We need 3,000 lever jaws a year for a small air gripper. Take the pivot, a 2 mm steel pin, as zero, with the jaw open.

The jaw runs in a slot 4.2 mm wide, whose floor is 3.2 inward and ends 7.7 down. A piston's flat face, 7.3 across, stands 1.4 inward and 11.5 up; it pushes outward 3.05 mm with up to 40 N. The open stop is an upright ledge 0.3 outward, 6.3 to 7.2 up. After 15° of swing the jaw must stop on the slot's floor, well below the pivot. A 3 mm spring, pressing with 7 to 10 N, lies 5.3 down and ends 6.7 outward.

The jaw carries a rubber pad, 15 × 19.2 mm, with its back 15.7 outward and its middle 19.7 down, measured with the jaw turned 3° in from open. Its four studs, 7 × 9.4 apart, have 4.3 necks 1.85 long and 5 mm heads.

A knock puts 100 N outward on the tip, 28.3 down.

The side view is the same across the width, so I slice the jaw 15 mm wide from an extruded profile and mill the arm down to 4 mm, 0.1 clear on each side in its slot. Pivot and working faces are cut from one zero, because they set both stops.

The knock decides the alloy. At the shoulder the arm is about 3.45 deep, so 2,250 N mm / 7.9 mm³ plus 7 MPa of pull gives 290 MPa; 7075-T6 yields near 500.

A crown of 3 mm radius meets the piston, and a flat below it lies on the ledge. The heel has a short land for the shut stop and falls back above it, so the hub can't wedge. The spring's cup is 3.2 round at its end, to guide it, and oval at its mouth, so it can bend as the jaw swings.

The paddle is 3.5 thick. Its 4.3 holes are countersunk on the pad's side to lead the heads in, and counterbored 1.5 deep behind, leaving 2.0 mm for the 1.85 necks to grip.

CAD program (FreeCAD, mm):

```python
"""Jaw. x is u, outward from the pivot; z is v, upward; the pin lies on the y axis.

It is drawn with the paddle upright, which is 3 degrees in from open.
Places in the body, r and z, count from the gripper's axis and the body's underside.
"""

import math
import FreeCAD as App
import Part
from FreeCAD import Vector


def sin(degrees):
    return math.sin(math.radians(degrees))


def cos(degrees):
    return math.cos(math.radians(degrees))


def tan(degrees):
    return math.tan(math.radians(degrees))


BORE_FLOOR_R = 2.5
SLOT_W = 4.2
SLOT_FLOOR_R = 5.5  # the jaw's heel stops on it
LEDGE_R = 9  # the open jaw's tail lies on it
PIVOT_R = 8.7
PIVOT_Z = 7.7
PIN_D = 2
PISTON_L = 4.6
PISTON_PLAY = 0.2  # off the bore's floor when the jaw is open
OPEN_ANGLE = 3  # at rest the paddles splay by this much
SWING = 15
SHUT_ANGLE = SWING - OPEN_ANGLE
ARM_W = SLOT_W - 0.2
EYE_D, EYE_EDGE = PIN_D + 0.03, 0.3  # runs greased on the pin
TAIL_V, TAIL_U, TAIL_SLOPE, TAIL_EDGE = 13.2, 1.6, 9, 0.4
NOSE_Z, NOSE_R = 19.7, 3  # the crown on which the piston bears
NOSE_ABOVE, NOSE_BELOW = 10, 35  # slopes of its flanks
WAIST_Z, WAIST_R = 11.7, 3.3  # the land that lies on the ledge begins here
HUB_V, HUB_CLEAR, HUB_R = 0.5, 0.5, 3  # the hub stands off the slot's floor, so that the shut jaw can't wedge there
HEEL_V, HEEL_BLEND_R, HEEL_R = -6.5, 10, 0.5  # the land that stops the shut jaw begins here, far below the pivot
SHOULDER_V, SHOULDER_SLOPE, SHOULDER_R = -5.6, 10, 1
BLEND_R = 7
UNDER_V = -8.3
PADDLE_U, PADDLE_T, PADDLE_W = 19.2, 3.5, 15
PADDLE_TOP_V, PADDLE_L = -9.3, 20
PADDLE_EDGE = 0.4
NECK_R = 0.76  # the corner radius of a stock bull nose cutter
CUP_D, CUP_V, CUP_FLOOR_U = 3.2, -5.5, 6.5  # seat of the spring
CUP_MOUTH_H, CUP_MOUTH_U = 4, 1.5  # oval up to here, so that the spring bends as the jaw swings; the round rest guides it
STUD_ACROSS, STUD_ALONG = 7, 9.4
STUD_HOLE_D, STUD_LEAD = 4.3, 0.5  # countersunk on the pad's side to more than a stud's head
STUD_BORE_D = 5.2
STUD_BORE_DEPTH = 1.5
RIBS = 16
RIB_PITCH = 1.2
PAD_L = RIBS * RIB_PITCH
PAD_V = PADDLE_TOP_V - PADDLE_L + PAD_L / 2
PISTON_FACE_R = BORE_FLOOR_R + PISTON_PLAY + PISTON_L
PAD_U = PADDLE_U - PADDLE_T


def on_open_jaw(r, z):
    """The u and v of a place of the body."""
    place = App.Rotation(Vector(0, 0, 1), -OPEN_ANGLE).multVec(Vector(r - PIVOT_R, z - PIVOT_Z, 0))
    return place.x, place.y


def jaw_corners():
    """The jaw seen along its pin: u, v and radius of each corner. The first list holds the faces that meet piston and body."""
    heel_u = lambda v: -(PIVOT_R - SLOT_FLOOR_R + v * sin(SHUT_ANGLE)) / cos(SHUT_ANGLE)  # flat on the slot's floor when shut
    to_peak, lean = NOSE_R / cos((NOSE_ABOVE + NOSE_BELOW) / 2), (NOSE_BELOW - NOSE_ABOVE) / 2
    peak_r, peak_z = PISTON_FACE_R + NOSE_R - to_peak * cos(lean), NOSE_Z - to_peak * sin(lean)  # where the nose's flanks meet
    peak_u, peak_v = on_open_jaw(peak_r, peak_z)
    blend_v = (SHOULDER_V + (PADDLE_U - TAIL_U - TAIL_V * tan(TAIL_SLOPE)) * tan(SHOULDER_SLOPE)) / (1 - tan(TAIL_SLOPE) * tan(SHOULDER_SLOPE))
    tip_v = PADDLE_TOP_V - PADDLE_L
    inner = [
        (peak_u + (TAIL_V - peak_v) * tan(NOSE_ABOVE + OPEN_ANGLE), TAIL_V, TAIL_EDGE),
        (peak_u, peak_v, NOSE_R),
        (*on_open_jaw(LEDGE_R, peak_z - (LEDGE_R - peak_r) / tan(NOSE_BELOW)), WAIST_R),
        (*on_open_jaw(LEDGE_R, WAIST_Z), WAIST_R),
        (heel_u(HUB_V) + HUB_CLEAR, HUB_V, HUB_R),
        (heel_u(HEEL_V), HEEL_V, HEEL_BLEND_R),
        (heel_u(UNDER_V), UNDER_V, HEEL_R),
    ]
    outer = [
        (PAD_U, UNDER_V, NECK_R),
        (PAD_U, tip_v, PADDLE_EDGE),
        (PADDLE_U, tip_v, PADDLE_EDGE),
        (PADDLE_U, SHOULDER_V, SHOULDER_R),
        (TAIL_U + (TAIL_V - blend_v) * tan(TAIL_SLOPE), blend_v, BLEND_R),
        (TAIL_U, TAIL_V, TAIL_EDGE),
    ]
    return inner, outer


def rounded(corners):
    points = [Vector(u, 0, v) for u, v, _ in corners]
    arcs = []
    for i, (_, _, radius) in enumerate(corners):
        corner = points[i]
        back = (points[i - 1] - corner).normalize()
        ahead = (points[(i + 1) % len(points)] - corner).normalize()
        half = back.getAngle(ahead) / 2
        reach = radius / math.tan(half)
        middle = corner + (back + ahead).normalize() * (radius / math.sin(half) - radius)
        arcs.append((corner + back * reach, middle, corner + ahead * reach))
    edges = []
    for i, arc in enumerate(arcs):
        edges.append(Part.LineSegment(arcs[i - 1][2], arc[0]).toShape())
        edges.append(Part.Arc(*arc).toShape())
    return Part.Face(Part.Wire(edges))


inner, outer = jaw_corners()
profile = rounded(inner + outer)
profile.translate(Vector(0, -PADDLE_W / 2, 0))
jaw = profile.extrude(Vector(0, PADDLE_W, 0))

# Above the paddle the jaw is thinned to run in its slot
side = Part.makeBox(4 * PADDLE_U, PADDLE_W, 2 * TAIL_V, Vector(-2 * PADDLE_U, ARM_W / 2, PADDLE_TOP_V))
side = side.makeFillet(NECK_R, [e for e in side.Edges if e.BoundBox.XLength > PADDLE_U])
jaw = jaw.cut(side)
jaw = jaw.cut(side.mirror(Vector(0, 0, 0), Vector(0, 1, 0)))

jaw = jaw.cut(Part.makeCylinder(EYE_D / 2, 2 * ARM_W, Vector(0, -ARM_W, 0), Vector(0, 1, 0)))
for y, inward in ((-ARM_W / 2, Vector(0, 1, 0)), (ARM_W / 2, Vector(0, -1, 0))):
    jaw = jaw.cut(Part.makeCone(EYE_D / 2 + EYE_EDGE, EYE_D / 2, EYE_EDGE, Vector(0, y, 0), inward))

# Cup for the spring
jaw = jaw.cut(Part.makeCylinder(CUP_D / 2, PIVOT_R, Vector(CUP_FLOOR_U, 0, CUP_V), Vector(-1, 0, 0)))
cup_r = CUP_D / 2
low_v = CUP_V - (CUP_MOUTH_H - CUP_D) / 2
high_v = CUP_V + (CUP_MOUTH_H - CUP_D) / 2
low_left, low_right = Vector(CUP_MOUTH_U, -cup_r, low_v), Vector(CUP_MOUTH_U, cup_r, low_v)
high_left, high_right = Vector(CUP_MOUTH_U, -cup_r, high_v), Vector(CUP_MOUTH_U, cup_r, high_v)
mouth = Part.Wire([
    Part.Arc(low_left, Vector(CUP_MOUTH_U, 0, low_v - cup_r), low_right).toShape(),
    Part.LineSegment(low_right, high_right).toShape(),
    Part.Arc(high_right, Vector(CUP_MOUTH_U, 0, high_v + cup_r), high_left).toShape(),
    Part.LineSegment(high_left, low_left).toShape(),
])
jaw = jaw.cut(Part.Face(mouth).extrude(Vector(-PIVOT_R, 0, 0)))

# Holes that hold the pad, and their lead-ins
out = Vector(1, 0, 0)
for y in (-STUD_ACROSS / 2, STUD_ACROSS / 2):
    for z in (PAD_V - STUD_ALONG / 2, PAD_V + STUD_ALONG / 2):
        jaw = jaw.cut(Part.makeCylinder(STUD_HOLE_D / 2, PADDLE_T, Vector(PAD_U, y, z), out))
        jaw = jaw.cut(Part.makeCylinder(STUD_BORE_D / 2, STUD_BORE_DEPTH, Vector(PADDLE_U - STUD_BORE_DEPTH, y, z), out))
        jaw = jaw.cut(Part.makeCone(STUD_HOLE_D / 2 + STUD_LEAD, STUD_HOLE_D / 2, STUD_LEAD, Vector(PAD_U, y, z), out))

result = jaw
Part.show(result)
```
